Two belt wheels in a linear slide, an idler and a guide roller, each need a fixed core to turn on; one design should serve both. A wheel holds two 6800 bearings, 10 mm bore and 5 wide, with inner rings 12.9 across. They are pressed against shoulders in the wheel that stand 16 mm apart, evenly about its middle. A 6 mm pin or shoulder screw passes through the core. On both sides are walls, 29.1 mm apart, which the turning wheel mustn't touch. The heavier case is the idler, with up to 1170 N across the pin. Quantity is 1600 a year.

The core is a shouldered sleeve, 29 mm long, so the walls trap it with 0.1 mm of play and no fastener. The bearings end 13 mm from the middle and the sleeve at 14.5, which keeps them 1.5 mm from the walls.

Between the bearings is a 12 mm collar, smaller than the 12.9 mm inner rings, so it can't rub on seals or outer rings. I make it 15.9 long against the wheel's 16. A collar over 16 would push the inner rings apart and load the balls; this one leaves 0.1 mm.

The load doesn't turn relative to the inner rings, so they may slide on: the journals are ground to 9.99 mm, both in one holding. A 6.1 mm bore slips over the pin, which backs up the 1.9 mm wall. Free-cutting steel turns quickly at this number, and blackening is enough indoors.

CAD program (CadQuery, mm):

```python
"""Bearing sleeve."""

import cadquery as cq

SEAT_LEAD_IN = 0.5  # at the ends of the journals and the bore
SMALL_BEARING = (10, 12.9, 19, 5)  # bore, inner ring, outside, width
BEARING_GAP = 16
SLEEVE_L, SLEEVE_D, SLEEVE_BORE, SLEEVE_PLAY = 29, 12, 6.1, 0.1
SLEEVE_JOURNAL_D = SMALL_BEARING[0] - 0.01  # g6

sleeve = (
    cq.Workplane("XY")
    .cylinder(SLEEVE_L, SLEEVE_JOURNAL_D / 2)
    .union(cq.Workplane("XY").cylinder(BEARING_GAP - SLEEVE_PLAY, SLEEVE_D / 2))
    .faces(">Z")
    .workplane()
    .hole(SLEEVE_BORE)
    .faces("<Z or >Z")
    .edges()
    .chamfer(SEAT_LEAD_IN)
)

result = sleeve
```
